- Gear case of a ceiling-hung robot's shoulder; the turning column hangs from it.
- Datum: shoulder axis, +x into the cell, and the lid's joint face; depths go down from it.
- Ring bearing 235 mm outside: underside at 90, eight M6 on a 220 mm circle.
- Ring gear 244 mm across, at 17 to 43. Pinion 64 mm across at x = −150, carried by the lid, down to 56.
- Lip seal 200 mm outside for the 175 mm column, at 132 to 147.
- Through the lid: M12 hangers at (−75, ±140) and (214, ±140), M8 at (−186, ±141), 8 mm dowel at (90, −146), 8 mm eccentric pin at (90, 146), whose 0.3 mm throw sets the gear mesh.
- Two M10 × 1 breathers on the outer end.
- Loads: 60 kg hanging, 350 N m torque, 300 N m tilt.
- Must hold grease above food. 400 a year.

A tub with thick pillars and thin walls suits casting, and 400 a year suits sand: no die has to be paid off. I use A356 in T6, with 8 mm walls, a 10 mm floor and 1.5° of draft.

The load comes in at the ring and leaves through four hangers. The ring sits on a thick boss; tilt puts 4 × 300 / (8 × 0.22) = 680 N on its worst M6. The hanger threads lie in pillars that grow out of the side walls, clear of the gear.

A short collar under the floor holds the seal and thins to 4.6 mm at its lower edge. The seal is pressed in from below, and a sharp edge there could cut the seal's rubber and let grease out. The bore therefore opens with a lead-in of 15°, 1.5 mm long; it takes 0.4 mm off a collar of 5 mm, and leaves 13.5 mm of full bore to grip the 15 mm seal.

Gear mesh depends on where the lid sits over the ring. Joint face, bearing seat, seal bore and dowel holes are therefore cut in one set-up. They are masked for powder coating.

CAD program (build123d, mm):

```python
"""Drive housing. z = 0 is the underside of its floor, and the lid's joint face lies at z = 120.

HOUSING_Z, RING_Z and BREATHER_Z are heights in the whole machine; HOUSING_Z is that of z = 0.
"""

import math
from build123d import *

HOUSING_Z, HOUSING_H, HOUSING_OUT, HOUSING_IN, HOUSING_HALF = 1715, 120, -205, 265, 160
HOUSING_R, HOUSING_WALL, HOUSING_FLOOR, DRAFT = (20, 45), 8, 10, 1.5
SLOPE, CAST_R = math.tan(math.radians(DRAFT)), 2.5
FLARE_H, FLARE_D, SEAL_D = 27, (232, 210), 200
SEAL_LEAD, SEAL_LEAD_ANGLE = 1.5, 15
HANGERS = [(-75, -140), (-75, 140), (214, -140), (214, 140)]
LID_SCREWS = [(-186, -141), (-186, 141)]
LID_DOWELS = [(90, -146), (90, 146)]
BREATHER_Y, BREATHER_Z = (-110, 110), 1823
RING_OD = 235
RING_Z = 1745
RING_OUT_PCD = 220
WIDE_FIT = 0.12
PITCH = {3: 0.5, 4: 0.7, 5: 0.8, 6: 1, 8: 1.25, 10: 1.5, 12: 1.75, 16: 2, 24: 3}
LEAD_IN = 0.5
UP = (0, 0, 1)
DOWN = (0, 0, -1)
LEFT = (-1, 0, 0)
RIGHT = (1, 0, 0)
BACK = (0, 1, 0)
HANGS = (Align.CENTER, Align.CENTER, Align.MAX)


def circle_of(pcd, count, start=0.0, centre=(0, 0)):
    turns = [math.radians(start + 360 * k / count) for k in range(count)]
    return [(centre[0] + pcd / 2 * math.cos(a), centre[1] + pcd / 2 * math.sin(a)) for a in turns]


def facing(way, points):
    """Places on a face that looks along way: for holes, and for the screws in them."""
    return [Plane(origin=p, z_dir=way, x_dir=BACK if abs(way[0]) > 0.5 else RIGHT).location for p in points]


def on_top(z, points=((0, 0),)):
    return facing(UP, [(x, y, z) for x, y in points])


def under(z, points=((0, 0),)):
    return facing(DOWN, [(x, y, z) for x, y in points])


def hole(places, d, depth):
    with Locations(*places):
        Cylinder(d / 2, depth, align=HANGS, mode=Mode.SUBTRACT)


def seat(places, d, depth):
    """A fitted bore with a lead-in."""
    hole(places, d, depth)
    with Locations(*places):
        Cone(d / 2, d / 2 + LEAD_IN, LEAD_IN, align=HANGS, mode=Mode.SUBTRACT)


def tapped(places, d, screw_in):
    """A blind thread, two pitches deeper than the screw goes, drilled three more."""
    hole(places, d, screw_in + 2 * PITCH[d])
    hole(places, round(d - PITCH[d] + 0.01, 1), screw_in + 5 * PITCH[d])


def cast_boss(places, d, height, mode=Mode.ADD):
    """A boss with draft, d across at its free end, which lies at the place."""
    with Locations(*places):
        Cone(d / 2 + height * SLOPE, d / 2, height, align=HANGS, mode=mode)


def creases(part, hollow):
    """The sharp edges of a casting that lie in a corner, or those of a core that stand out."""
    faces, found = [(face, face.edges()) for face in part.faces()], []
    for edge in part.edges():
        normals = [face.normal_at(edge @ 0.5) for face, rim in faces if any(edge.is_same(e) for e in rim)]
        if len(normals) == 2 and normals[0].get_angle(normals[1]) > 25 and part.is_inside(edge @ 0.5 + (normals[0] - normals[1]).normalized() * 0.2) == hollow:
            found.append(edge)
    return found


def housing_plan(z, inset=0.0):
    with BuildSketch(Plane.XY.offset(z)) as plan:
        with Locations(((HOUSING_OUT + HOUSING_IN) / 2, 0)):
            Rectangle(HOUSING_IN - HOUSING_OUT - 2 * inset, 2 * (HOUSING_HALF - inset))
        fillet(plan.vertices().group_by(Axis.X)[0], HOUSING_R[0] - inset)
        fillet(plan.vertices().group_by(Axis.X)[-1], HOUSING_R[1] - inset)
    return plan.sketch


RING_SEAT, RING_SEAT_D = RING_Z - HOUSING_Z, RING_OD + WIDE_FIT


def make_housing_skin(stock=0.0):
    """The gear case from outside; stock lies on the faces that are machined."""
    with BuildPart() as skin:
        loft([housing_plan(0, HOUSING_H * SLOPE), housing_plan(HOUSING_H + stock, -stock * SLOPE)], ruled=True)
        fillet(skin.faces().sort_by(Axis.Z)[0].edges(), 4)
        Cone(FLARE_D[1] / 2, FLARE_D[0] / 2, FLARE_H, align=HANGS)
        fillet(creases(skin.part, hollow=True), CAST_R)
    return skin.part


def make_housing_room(stock=0.0):
    top, ring_top = HOUSING_H + stock, RING_SEAT + 6 + stock
    with BuildPart() as room:
        loft([housing_plan(HOUSING_FLOOR, HOUSING_WALL + (HOUSING_H - HOUSING_FLOOR) * SLOPE), housing_plan(top, HOUSING_WALL - stock * SLOPE)], ruled=True)
        fillet(room.faces().sort_by(Axis.Z)[0].edges(), 4)
        with BuildSketch(Plane.XY.offset(top)):  # pillars that grow out of the walls
            for spots, d, corner in ((HANGERS, 28, 0), (LID_SCREWS, 28, 1), (LID_DOWELS, 18, 0)):
                with Locations(*[(x - corner * d / 2, y + math.copysign(d / 2, y)) for x, y in spots]):
                    RectangleRounded(d + corner * d, 2 * d, 0.45 * d)
        extrude(amount=-top, taper=-DRAFT, mode=Mode.SUBTRACT)
        cast_boss(on_top(ring_top), RING_OD + 14, ring_top, Mode.SUBTRACT)
        fillet([e for e in creases(room.part, hollow=False) if e.center().Z < top - 1], CAST_R)
    return room.part


with BuildPart() as case:
    add(make_housing_skin())
    add(make_housing_room(), mode=Mode.SUBTRACT)
    seat(on_top(RING_SEAT + 6), RING_SEAT_D, 6)
    hole(under(-FLARE_H), SEAL_D, FLARE_H + RING_SEAT)
    with Locations(*under(-FLARE_H)):  # lead-in for the seal, which is pressed in from below
        Cone(SEAL_D / 2, SEAL_D / 2 + SEAL_LEAD * math.tan(math.radians(SEAL_LEAD_ANGLE)), SEAL_LEAD, align=HANGS, mode=Mode.SUBTRACT)
    tapped(on_top(RING_SEAT, circle_of(RING_OUT_PCD, 8, 22.5)), 6, 11.5)
    tapped(on_top(HOUSING_H, HANGERS), 12, 20)
    tapped(on_top(HOUSING_H, LID_SCREWS), 8, 15)
    seat(on_top(HOUSING_H, LID_DOWELS), 8, 14)
    hole(on_top(HOUSING_H, LID_DOWELS), 7.8, 16)
    hole(facing(LEFT, [(HOUSING_OUT, y, BREATHER_Z - HOUSING_Z) for y in BREATHER_Y]), 10, HOUSING_WALL + 2)

result = case.part
```
